A wooden tool case needs a plate on its front that identifies the product inside.

- It lies flat on a beech wall, 18 mm thick and 168 high, below the rim.
- Two catches, 34 mm wide, are centred 169 mm either side of the middle; the plate goes between them.
- It is fixed with four bought round-head nails, 1.4 x 10 mm, with heads 3.2 mm across.
- The case is carried and stored in a workshop, so the plate must not catch on clothing, rust or lose its colour to oily hands.
- It carries no load.
- Quantity: 100 a year.

Nothing loads this plate, so it can be thin: 0.5 mm aluminium sheet, which does not rust and lies close to the wood. I make it 85 x 59 mm, large enough to read at arm's length and far inside the 304 mm between the catches.

Laser cutting does outline and holes in one pass and needs no tool, which suits 100 a year. Blue paint follows; the lettering is still to be added. The four holes are 1.7 mm, an easy fit for the 1.4 mm nails, and sit 4.5 mm in from both edges at each corner. That leaves 2.9 mm of sheet outside each nail head and holds the corners down, where a plate would otherwise lift and catch. Even nailed down, the sheet stands 0.5 mm proud of the wood, and square corners would snag a sleeve or scratch a hand. So the cutting outline rounds them to a 3 mm radius, and the edges are deburred ahead of the paint.

The part in build123d (millimetres):

```python
"""Nameplate."""

from build123d import *


class Drill:
    """A hole: drilled d x depth, then tapped and counterbored or countersunk if it says so."""

    def __init__(self, d, depth, tap=0, tap_depth=0, cbore=0, cbore_depth=0, csink=0, point=True):
        self.d, self.depth, self.tap, self.tap_depth = d, depth, tap, tap_depth
        self.cbore, self.cbore_depth, self.csink, self.point = cbore, cbore_depth, csink, point


NAMEPLATE = (85, 59, 0.5)
NAMEPLATE_INSET = 4.5
NAMEPLATE_CORNER = 3  # square corners would snag a sleeve; all edges are deburred before the paint
NAMEPLATE_HOLE = Drill(1.7, 0.5)
LOW = (Align.CENTER, Align.CENTER, Align.MIN)


def on_face(points, z, up=1):
    """Places on a face at z that looks toward +Z (up = 1) or -Z."""
    return [Plane((x, y, z), z_dir=(0, 0, up)) for x, y in points]


NAMEPLATE_PINS = [(a * (NAMEPLATE[0] / 2 - NAMEPLATE_INSET), b * (NAMEPLATE[1] / 2 - NAMEPLATE_INSET)) for a in (1, -1) for b in (1, -1)]


def turned(corners, mode=Mode.ADD, at=Plane.XY):
    """Revolves what lies between an outline and the axis."""
    corners = [c for k, c in enumerate(corners) if c not in corners[:k]]
    ends = [(0, corners[-1][1]), (0, corners[0][1])]
    with BuildSketch(Plane(at.origin, x_dir=at.x_dir, z_dir=-at.y_dir)) as section:
        Polygon(*[(d / 2, z) for d, z in corners + [e for e in ends if e not in corners]], align=None)
    revolve(section.sketch, Axis(at.origin, at.z_dir), mode=mode)


def bored(corners, at=Plane.XY):
    turned(corners, Mode.SUBTRACT, at)


def rod(d, z0, z1):
    return [(d, z0), (d, z1)]


def drilled(hole, places):
    outline = [(hole.csink, 0), (hole.d, (hole.d - hole.csink) / 2)] if hole.csink else []
    outline += rod(hole.cbore, 0, -hole.cbore_depth) if hole.cbore else []
    for d, depth in ((hole.tap, hole.tap_depth), (hole.d, hole.depth)):
        start = outline[-1][1] if outline else 0
        outline += rod(d, start, -depth) if d and -depth < start else []
    for place in places:
        bored(outline + [(0, -hole.depth - 0.3 * hole.d)] * hole.point, place)


def make_block(size, *holes, corner=0):
    with BuildPart() as part:
        Box(*size, align=LOW)
        if corner:
            fillet(part.edges().filter_by(Axis.Z), corner)
        for hole, places in holes:
            drilled(hole, places)
    return part.part


result = make_block(NAMEPLATE, (NAMEPLATE_HOLE, on_face(NAMEPLATE_PINS, NAMEPLATE[2])), corner=NAMEPLATE_CORNER)
```
